Design the outer skin for the link between a robot thumb's two curling joints. Datum: the first joint's pin; x runs toward the tip, z toward the pad.

- The core inside is 16 × 14 mm, with 3 mm corner radii. Only on the back, from x 3.5 to 7.3, are its corners square, to stop the skin. The 16 mm pin lies flush with its sides and must be kept in.
- The first joint bends 70°. Its neighbour's tongue, 9.4 mm wide and 14 mm high, lies between the core's ears. Beside the tongue there is 9.7 mm of room round the pin.
- The second pin is at x 24.5. Round ears of 7 mm radius turn on it through 75°.
- The closing line, 0.8 mm thick, lies in an open groove 1.6 mm wide in the core's pad face. It must not spring out.
- An elastic cord, 1.8 mm thick, runs along the back, round the tip and back again, 4.4 mm each side of the middle. Both strands need guiding clear of the skin. The cord's end is knotted here, and pulls about 3.5 N.
- The skin goes on from the tip's end, before the tip is fitted.

The product sells 40 a year to teaching labs.

The closing line lies in the core, so here the skin is also the lid of its groove. A closed bridge covers the pad side from x 5.4 to about x 16 and keeps the line in. Short of x 5.4 the pad side is open, so that the first joint can fold: at 70° the bridge's edge stands 0.5 mm off the neighbour's tongue. The back is open short of x 7.3, where the skin stops on the core's square corners.

The wall is 1.6 mm with 0.1 mm a side for adhesive, which makes the thumb 19.4 × 17.4 mm. Cheeks reach 4 mm behind the first pin and cover its ends. Their corners sweep 8.2 mm, within the 9.7 mm allowed. The front end is cut to a 7.3 mm radius about the second pin, 0.3 mm clear of the turning ears.

Two eyes, 3 mm long, stand on the back at x 13. Their 2.3 mm holes lie just outside the skin, so the elastic cord slides through one without rubbing in a corner. Its knot bears on the rear of the other.

PA12 is sintered, which needs no tool for the eyes and openings, and then tumbled.

CAD program (FreeCAD, mm):

```python
"""Thumb sleeve."""

import math
import FreeCAD as App
import Part
from FreeCAD import Vector

PLAY = 0.3  # between printed faces that move
SEAT = 0.1  # a side, where printed pieces are pushed together or bonded
CORD_HOLE = 2.2
THUMB_WIDTH, THUMB_HEIGHT, THUMB_R = 16, 14, 3
SKIN = 1.6
THUMB_L = 24.5
KNUCKLE_CHEEK, CHEEK, CHEEK_R = 4, 5.6, 3  # how far this sleeve reaches back over its pin, how far its untrimmed blank does, and the corners' radius
THUMB_BRIDGE = 5.4
THUMB_GUIDE = (13, -4.4, -9.9)  # two eyes on the sleeve's back keep the return cord's two strands there


def outline(corners):
    """A face through corners (point,) or (point, radius)."""
    ends, arcs = [], []
    for i, (point, *radius) in enumerate(corners):
        if not radius:
            ends.append((point, point))
            arcs.append(None)
            continue
        r = radius[0]
        back = (corners[i - 1][0] - point).normalize()
        ahead = (corners[(i + 1) % len(corners)][0] - point).normalize()
        half = back.getAngle(ahead) / 2
        start = point + back * (r / math.tan(half))
        end = point + ahead * (r / math.tan(half))
        middle = point + (back + ahead).normalize() * (r / math.sin(half) - r)
        ends.append((start, end))
        arcs.append(Part.Arc(start, middle, end).toShape())
    edges = []
    for i, arc in enumerate(arcs):
        if arc:
            edges.append(arc)
        edges.append(Part.LineSegment(ends[i][1], ends[(i + 1) % len(ends)][0]).toShape())
    return Part.Face(Part.Wire(edges))


def rectangle(u0, u1, v0, v1, *radius):
    return [(u0, v0, *radius), (u1, v0, *radius), (u1, v1, *radius), (u0, v1, *radius)]


def side(corners, y0, y1):
    return outline([(Vector(u, y0, v), *r) for u, v, *r in corners]).extrude(Vector(0, y1 - y0, 0))


def plan(corners, z0, z1):
    return outline([(Vector(u, v, z0), *r) for u, v, *r in corners]).extrude(Vector(0, 0, z1 - z0))


def across(corners, x0, x1):
    return outline([(Vector(x0, u, v), *r) for u, v, *r in corners]).extrude(Vector(x1 - x0, 0, 0))


def section(grow=0):
    """The core's section, or one that stands so far outside it."""
    y, z = THUMB_WIDTH / 2 + grow, THUMB_HEIGHT / 2 + grow
    return rectangle(-y, y, -z, z, THUMB_R + grow)


y, z, inner = THUMB_WIDTH / 2 + SEAT + SKIN, THUMB_HEIGHT / 2 + SEAT + SKIN, THUMB_WIDTH / 2 + SEAT
shoulder = THUMB_HEIGHT / 2 + PLAY

# A sleeve with cheeks over its pin
sleeve = across(section(SEAT + SKIN), -CHEEK, THUMB_L)
sleeve = sleeve.common(side([
    (-KNUCKLE_CHEEK, z, CHEEK_R),
    (-KNUCKLE_CHEEK, -z, CHEEK_R + 1),
    (THUMB_L - 3.6, -z),
    (THUMB_L - 8.4, z, 2),
], -y - 1, y + 1))
sleeve = sleeve.cut(across(section(SEAT), -CHEEK - 1, THUMB_L + 1))
sleeve = sleeve.cut(plan(rectangle(-2 * CHEEK, THUMB_BRIDGE, -inner - SEAT, inner + SEAT, 4), 0, z + 1))
sleeve = sleeve.cut(Part.makeBox(2 * CHEEK + shoulder, 2 * (inner + SEAT), z + 1, Vector(-2 * CHEEK, -inner - SEAT, -z - 1)))
# the room round the next pin
sleeve = sleeve.cut(Part.makeCylinder(shoulder, 2 * y + 2, Vector(THUMB_L, -y - 1, 0), Vector(0, 1, 0)))
sleeve = sleeve.removeSplitter()

x, _, z = THUMB_GUIDE
for y in (THUMB_GUIDE[1], -THUMB_GUIDE[1]):
    eye = across([(y - 2.2, z + 2), (y - 2.2, z - 2.2, 2), (y + 2.2, z - 2.2, 2), (y + 2.2, z + 2)], x - 1.5, x + 1.5)
    sleeve = sleeve.fuse(eye)
    sleeve = sleeve.cut(Part.makeCylinder((CORD_HOLE + 0.1) / 2, 3, Vector(x - 1.5, y, z), Vector(1, 0, 0)))

result = sleeve.removeSplitter()
Part.show(result)
```
